This base holds the fixed optics of a motor's encoder. Measure rearward from its seat on the housing, and from the shaft axis; seen from the front, 0° is right and 90° is up.

- Housing boss: 26 h7, 1.75 high; screw heads on it reach 4.9, within 12.9 mm radius
- Turning hub: 8 mm, with an 11 mm flange from 10.1
- Code disc: 22 mm across, front face at 11.6
- Grating: 4 × 4 × 0.5 mm, 8.7 mm below the axis, rear face at 11.2 ± 0.05
- LED ahead of it: 3 mm body, 5.2 long, 3.8 mm rim at 5.4; legs 2.5 mm apart, running back 13.5 mm below the axis
- Circuit board: front face at 14.4; 1.1 mm locating holes at 150° and 325° on a 24.6 mm circle; M2 screws to the housing at 55° and 235° on a 30.4 mm circle
- Keep dust off the disc
- Cover walls 17.7 mm from the axis at the flats, 16.6 at 135° and 315°, 15.6 at 31° and 211°
- 20,000 a year, 40 °C

The grating must stay 0.4 mm from a turning glass disc, so the plastic must hardly creep or swell. PPS with 40% glass does that, and moulds the fine details in one shot.

The skirt is bored after moulding to 26.04 mm H8. That centres the base on the boss more closely than a moulded bore would.

A floor 1.5 mm thick lies behind the screw heads, with a 9.5 mm hole for the hub. From it a ring wall, 23.4 mm inside and 1.2 mm thick, runs back to the board. It clears the disc by 0.65 mm all round and, with the board, shields it from dust.

A small boss on the floor holds LED and grating in line. It has a 3.06 mm bore and a 4.06 mm square pocket, 0.3 mm deep. A notch in the skirt lets the LED's legs out.

Two posts, 4.6 mm across at the rear, carry the board's screws. Two 1 mm pegs on the ring wall locate the board.

The model, in build123d:

```python
"""Encoder base. Sits on the rear bearing's boss, holds the LED, shuts the disc in and carries the board. room: the skirt's inside before it is bored.

The part is drawn with its seat at z = 0, its rear towards -z and y up. Names that end in _Z count from the motor's flange face, 84.6 mm ahead of the seat.
"""

from math import cos, radians, sin, tan
from build123d import *

CAP_Z = -83
LEAD = 0.3  # lead-in of seats and spigots
PIN_DRAFT = 1.2
DRAFT = 1  # mouldings
BOSS_D = 26
SMALL_HOLE = 2.3
STEP_H = 1.6
BASE_Z = CAP_Z - STEP_H
BASE_D, BASE_PLAY = 30, 0.04  # the base is bored to fit the rear bearing's boss, which centres it
BASE_FLOOR_Z, BASE_FLOOR_T, BASE_HOLE_D = -90, 1.5, 9.5
CHAMBER_D, CHAMBER_WALL = 23.4, 1.2
POST_D, POST_CIRCLE, POST_ANGLES = 4.6, 30.4, (55, 235)
PEG_D = 1
PEG_H = 1.4
PEG_ANGLES = (150, 325)
PEGS_CIRCLE = CHAMBER_D + CHAMBER_WALL
LED_Y = -8.7
LED_D = 3
LED_RIM_D = 3.8
LAMP_BOSS_W, LAMP_BOSS_R, LAMP_NOTCH_W = 5.6, 0.8, 5
GRATING, GRATING_Z, GRATING_POCKET, GRATING_PLAY = (4, 4, 0.5), -95.3, 0.3, 0.06
BOARD_Z = -99
DOWN = (Align.CENTER, Align.CENTER, Align.MAX)


def polar(radius, angle):
    return radius * cos(radians(angle)), radius * sin(radians(angle))


def circle_of(diameter, angles):
    return [polar(diameter / 2, angle) for angle in angles]


def lean(height, angle=DRAFT):
    """What a drafted wall gives way over its height."""
    return height * tan(radians(angle))


def section(*points):
    """Half of a turned section, from (radius, z) points; a third number rounds that corner."""
    with BuildSketch(Plane.XZ) as half:
        Polygon(*[point[:2] for point in points], align=None)
        for r, z, corner in (point for point in points if len(point) == 3):
            fillet(half.vertices().sort_by_distance((r, z))[0], corner)
    return half.sketch


def cored_hole(d, z_narrow, z_wide, draft=PIN_DRAFT):
    """What a tapered core pin leaves: d at its tip."""
    wide = d / 2 + lean(abs(z_wide - z_narrow), draft)
    return revolve(section((0, z_narrow), (d / 2, z_narrow), (wide, z_wide), (0, z_wide)), Axis.Z, mode=Mode.PRIVATE)


def lamp_notch():
    """The way of the LED's legs through the base's skirt."""
    back = BASE_FLOOR_Z - BASE_FLOOR_T - BASE_Z
    with BuildPart() as notch:
        with BuildSketch():
            with Locations((0, -CHAMBER_D / 2 - 0.3)):
                Rectangle(LAMP_NOTCH_W, 2 * LAMP_NOTCH_W, align=(Align.CENTER, Align.MAX))
        extrude(amount=back, taper=3 * DRAFT)
    return notch.part


room = None

floor, top, lamp = (z - BASE_Z for z in (BASE_FLOOR_Z, BOARD_Z, GRATING_Z))
back, pilot, rim, chamber = floor - BASE_FLOOR_T, (BOSS_D + BASE_PLAY) / 2, BASE_D / 2, CHAMBER_D / 2
slope = lean(back - top)
with BuildPart() as base:
    revolve(section((BASE_HOLE_D / 2, 0), (rim, 0), (rim - lean(-back), back), (chamber + CHAMBER_WALL + slope, back), (chamber + CHAMBER_WALL, top),
                    (chamber, top), (chamber - slope, back), (BASE_HOLE_D / 2, back)), Axis.Z)
    with Locations(*circle_of(POST_CIRCLE, POST_ANGLES)):
        add(cored_hole(POST_D, top, 0, DRAFT / 2))
    revolve(section((0, 0), *(room or [(pilot + LEAD, 0), (pilot, -LEAD), (pilot, floor)]), (0, floor)), Axis.Z, mode=Mode.SUBTRACT)
    with Locations(*circle_of(POST_CIRCLE, POST_ANGLES)):
        add(cored_hole(SMALL_HOLE, top / 2, 0, DRAFT / 2), mode=Mode.SUBTRACT)
        add(cored_hole(SMALL_HOLE, top / 2, top, DRAFT / 2), mode=Mode.SUBTRACT)
    with BuildSketch(Plane.XY.offset(back)):
        with PolarLocations(chamber + CHAMBER_WALL, len(POST_ANGLES), POST_ANGLES[0]):
            Rectangle(1.4, POST_D - 1.6)
    extrude(amount=back - top, dir=(0, 0, -1), taper=DRAFT / 2)
    with Locations(*[(*xy, top) for xy in circle_of(PEGS_CIRCLE, PEG_ANGLES)]):
        add(revolve(section((0, 0), (PEG_D / 2, 0), (PEG_D / 2, LEAD - PEG_H), (PEG_D / 4, -PEG_H), (0, -PEG_H)), Axis.Z, mode=Mode.PRIVATE))
    with BuildSketch(Plane.XY.offset(lamp - GRATING_POCKET)):
        with Locations((0, LED_Y + LAMP_BOSS_W / 2)):
            RectangleRounded(LAMP_BOSS_W, chamber + LED_Y + LAMP_BOSS_W / 2 + 0.3, LAMP_BOSS_R, align=(Align.CENTER, Align.MAX))
    extrude(amount=back - lamp + GRATING_POCKET, taper=-DRAFT)
    with Locations((0, LED_Y, lamp)):
        Box(GRATING[0] + GRATING_PLAY, GRATING[1] + GRATING_PLAY, GRATING_POCKET, align=DOWN, mode=Mode.SUBTRACT)
    with Locations((0, LED_Y)):
        add(cored_hole(LED_D + 0.06, lamp, floor, DRAFT / 2), mode=Mode.SUBTRACT)
        add(cored_hole(LED_RIM_D + 0.2, floor - 1, floor, DRAFT), mode=Mode.SUBTRACT)
    add(lamp_notch(), mode=Mode.SUBTRACT)

result = base.part
```
